- The job: pass the whole lifting load of an underwater vehicle from a 316 steel lug into a plastic bulkhead.
- Datum: centreline x 0, skids z 0, the bulkhead's aft face y 0.
- Bulkhead: 20 mm thick, top edge at z 365, four M8 bolts at x ±23, z 306 and 344.
- A deck lies on the bulkhead from z 365 to 380. Its cut-out starts flush with the bulkhead's face and is 96 mm wide.
- Lug: 10 mm thick, upright on the centreline. It meets this part from z 385 to 435 and has a tab 30 mm high, 8 mm deep, at z 410.
- Load: 2.2 kN straight up, at y 62.
- A cover closes the space above z 490.
- Wet with sea water, dried, wet again. 40 needed a year.

The load hangs 62 mm off the bulkhead, so it bends the plate as well as lifting it. The plate's upper part leans on the deck's edge while the bolts hold its foot.

I choose 10 mm of 316. Where the plate leaves the deck it is about 67 mm wide, and it bears 2,200 N x 57 mm = 125 N m. That gives 112 MPa, against 205 MPa yield. A 6 mm plate would yield.

The blank is laser cut, 76 mm wide over the four 9 mm bolt holes and tapering to 32 mm at the top, where little load is left. It runs from z 293 to 442. A slot of 10.6 x 30.6 mm takes the lug's tab with 0.3 mm all round, so the two parts locate each other for welding without a fixture. Tumbling takes off the burrs, and the welded fitting is passivated.

The part in FreeCAD (millimetres):

```python
"""Lift plate. Bolted to the bulkhead; the lug's tab is welded into its slot.

Drawn lying flat: y here is the brief's height z, and z runs from the lug's side (0) to the bulkhead's aft face (10).
"""

import math

import FreeCAD as App
import Part
from FreeCAD import Vector

CLEAR = {3: 3.4, 4: 4.5, 5: 5.5, 6: 6.6, 8: 9}  # ISO 273, medium
LIFT_T = 10
LIFT_W = 76
LIFT_TAB = 30
LIFT_TAB_PLAY = 0.6
LIFT_ROOT_Z = 410
LIFT_SIDE = [(LIFT_W / 2, 293, 8), (LIFT_W / 2, 355, 20), (32, 390, 20), (16, 442, 8)]  # x, z, radius
LIFT_BOLTS = [(x, z) for z in (306, 344) for x in (-23, 23)]


def symmetric(half):
    """The corners of a whole outline from those on its +x side."""
    return half + [(-x, *rest) for x, *rest in reversed(half) if x]


def rounded(points):
    """A face through corners (u, v, radius)."""
    corners = [Vector(u, v, 0) for u, v, _ in points]
    arcs = []
    for i, (u, v, radius) in enumerate(points):
        corner = corners[i]
        back = (corners[i - 1] - corner).normalize()
        ahead = (corners[(i + 1) % len(corners)] - corner).normalize()
        inward = (back + ahead).normalize()
        half_angle = back.getAngle(ahead) / 2
        setback = radius / math.tan(half_angle)
        start = corner + back * setback
        middle = corner + inward * (radius / math.sin(half_angle) - radius)
        end = corner + ahead * setback
        arcs.append((start, middle, end))

    edges = []
    for i, (start, middle, end) in enumerate(arcs):
        edges.append(Part.Arc(start, middle, end).toShape())
        edges.append(Part.LineSegment(end, arcs[(i + 1) % len(arcs)][0]).toShape())
    return Part.Face(Part.Wire(edges))


plate = rounded(symmetric(LIFT_SIDE)).extrude(Vector(0, 0, LIFT_T))

holes = [Part.makeCylinder(CLEAR[8] / 2, LIFT_T, Vector(x, z, 0)) for x, z in LIFT_BOLTS]

slot_w = LIFT_T + LIFT_TAB_PLAY
slot_h = LIFT_TAB + LIFT_TAB_PLAY
slot = Part.makeBox(slot_w, slot_h, LIFT_T, Vector(-slot_w / 2, LIFT_ROOT_Z - slot_h / 2, 0))

result = plate.cut(holes + [slot])
Part.show(result)
```
